All electronics of an underwater robot must slide out of their tube as one unit. Design the carrier; five a year, dry, 0.6 kg loaded, with knocks of 5 g.

Datum is the middle of the tube's axis, x forward. The tube's bore is 102 mm. The rear cap ends at x = -124, with two M3 threads at y = ±45.8. From x = 124 a front ring narrows the bore to 85.8 mm.

It carries a computer (85 x 56, holes 58 x 49), a control board (96 x 64, holes 88 x 56), a modem (60 x 44, holes 52 x 36), eight speed controllers (24 x 45 x 8, taped), a fuse block (150 x 22, screws 138 apart) and a switch (screws 58 apart). A camera board, with holes 28 apart, sits at x = 144, 8 mm above the axis. Cables enter through the rear cap.

Three boards in a row need 229 mm, so the shelf is 236 mm long, and the power parts go on its underside. It is 82 mm wide and lies 5 to 8 mm below the axis, which just passes the front ring's bore.

A 3 mm ring screws to the rear cap; its 83 mm opening lets the cables through. At the front an 85 mm ring slides into the 85.8 mm bore, so the tray is screwed at the rear and only steadied in front. Two edge rails, 5 x 7.5 mm, join shelf and rear ring and stop at x = 120, before the bore narrows. With 30 N spread over 262 mm, the rails alone would see about 10 MPa.

Posts lift the boards 8 mm clear of the shelf, eight 4.5 mm holes pass signal wires through it, and a wall at the front carries the camera.

The four bosses for the fuse block and the switch are 7 mm tall, counted from the shelf's underside, and end 4 mm below the computer and the modem. They take 9.5 mm screws, which pass a 3 mm ear, go 6.5 mm into the plastic and end 4.5 mm below the boards. Bosses of 9.5 mm would end 1.5 mm below the boards, and 13 mm screws 1 mm below them, while the soldered pins of sockets can stand out by 2 mm and would be bent or shorted.

Rings, posts and rails in one piece suit PA12 powder printing, and five a year rule out a mould.

CAD program (build123d, mm):

```python
"""Tray. About the main tube's axis, which is X: a ring on the rear cap, a shelf, and the camera's wall with a ring that the tube's front ring steadies."""

import math
from build123d import *

BOARDS = {  # length, width, hole pitches
    "Carrier board": (96, 64, 88, 56), "Computer": (85, 56, 58, 49), "Tether modem": (60, 44, 52, 36), "Winch driver": (50, 44, 42, 36)}
BUS_PITCH = 138
EAR_PITCH = 58
BARREL_D = 150
BARREL_WALL = 4
BARREL_L = 240
MAIN_TUBE, CELL_TUBE = (114, 6, 300), (90, 6, 240)  # outside, wall, length
SPIGOT_L = 26
SPIGOT_WALL = 9.5
TRAY_W, TRAY_T, TRAY_Z, TRAY_FROM, TRAY_TO, TRAY_SCREW_R = 82, 3, -8, -98, 138, 45.8
TRAY_BOARDS = {"Computer": (-52, 180), "Carrier board": (41, 0), "Tether modem": (112, 90)}  # x, turn: the computer's sockets look aft into the open bay
TRAY_ESC = [(x, y) for y in (26, -26) for x in (-60, -8, 44, 96)]
TRAY_BUS_X = 56
TRAY_SWITCH_X = -55
TRAY_POST = 8
TRAY_PASSES = [(x + 26, math.copysign(36, y)) for x, y in TRAY_ESC]
BARREL = (BARREL_D, BARREL_WALL, BARREL_L)
SEAT_CUT = {BARREL: 0.8, MAIN_TUBE: 1.5, CELL_TUBE: 1.5}  # how much of a plastic tube's wall is bored away for a true seat
UP = (0, 0, 1)
SIDES = (-1, 1)
MIN, MAX = (Align.CENTER, Align.CENTER, Align.MIN), (Align.CENTER, Align.CENTER, Align.MAX)


def grid(pitch_x, pitch_y, x=0, y=0):
    return [(x + i * pitch_x / 2, y + j * pitch_y / 2) for i in SIDES for j in SIDES]


def pair(pitch, x=0, y=0):
    return [(x + k * pitch / 2, y) for k in SIDES]


def spot(origin, z_dir=UP, x_dir=None):
    return Plane(origin, x_dir=x_dir, z_dir=z_dir).location


def turned(*corners):
    """The solid that an outline of (radius, z) corners sweeps about Z."""
    with BuildPart() as part:
        with BuildSketch(Plane.XZ):
            Polygon(*corners, align=None)
        revolve(axis=Axis.Z)
    return part.part


def board_holes(name, x=0, y=0):
    return grid(*BOARDS[name][2:], x, y)


def spigot_r(tube):
    return tube[0] / 2 - tube[1] + SEAT_CUT[tube] - 0.1


TRAY_REAR = SPIGOT_L - MAIN_TUBE[2] / 2
TRAY_TOP = TRAY_Z + TRAY_T
CAMERA_PITCH, CAMERA_Z, CAMERA_POST, TRAY_RAIL_TO = 28, 8, 6, 120


def tray_board(name):
    x, turn = TRAY_BOARDS[name]
    return Pos(x, 0, TRAY_TOP + TRAY_POST) * Rot(0, 0, turn)


steady = spigot_r(MAIN_TUBE) - SPIGOT_WALL - 0.4
with BuildPart() as part:
    with BuildSketch(Plane.YZ.offset(TRAY_REAR)):
        Circle(TRAY_SCREW_R + 4.2)
        Circle(TRAY_SCREW_R - 4.2, mode=Mode.SUBTRACT)
    extrude(amount=3)
    add(spot((TRAY_TO - 3, 0, 0), (1, 0, 0)) * turned((steady - 4, 0), (steady, 0), (steady, 3.5), (steady - 2, 6), (steady - 4, 6)))
    with Locations(((TRAY_FROM + TRAY_TO) / 2, 0, TRAY_Z)):
        Box(TRAY_TO - TRAY_FROM, TRAY_W, TRAY_T, align=MIN)
    with Locations([((TRAY_REAR + TRAY_RAIL_TO) / 2, k * (TRAY_W / 2 + 2), TRAY_Z - 3) for k in SIDES]):
        Box(TRAY_RAIL_TO - TRAY_REAR, 5, 7.5, align=MIN)
    with BuildSketch(Plane.YZ.offset(TRAY_TO)):
        with Locations((0, CAMERA_Z)):
            RectangleRounded(44, 2 * (CAMERA_Z - TRAY_Z), 3)
            Circle(5, mode=Mode.SUBTRACT)
    extrude(amount=-3)
    with Locations([spot((TRAY_TO + CAMERA_POST, y, CAMERA_Z), (1, 0, 0)) for y, _ in pair(CAMERA_PITCH)]):
        Cylinder(3, CAMERA_POST + 1, align=MAX)
        Cylinder(1.15, CAMERA_POST + 3, align=MAX, mode=Mode.SUBTRACT)
    with Locations([tray_board(name) * Pos(*p) for name in TRAY_BOARDS for p in board_holes(name)]):
        Cylinder(3, TRAY_POST + 1, align=MAX)
        Cylinder(1.15, TRAY_POST + 2, align=MAX, mode=Mode.SUBTRACT)
    with Locations([(x, y, TRAY_Z) for x, y in pair(BUS_PITCH, TRAY_BUS_X) + pair(EAR_PITCH, TRAY_SWITCH_X)]):
        Cylinder(4.5, TRAY_T + TRAY_POST - 4, align=MIN)  # for 9.5 mm screws; clears the soldered pins under the boards
        Cylinder(1.65, TRAY_T + TRAY_POST, align=MIN, mode=Mode.SUBTRACT)
    with Locations([(x, y, TRAY_Z) for x, y in TRAY_PASSES]):
        Cylinder(2.25, 2 * TRAY_T, mode=Mode.SUBTRACT)
    with Locations([spot((TRAY_REAR, y, 0), (1, 0, 0)) for y, _ in pair(2 * TRAY_SCREW_R)]):
        Cylinder(1.7, 6, mode=Mode.SUBTRACT)

result = part.part
```
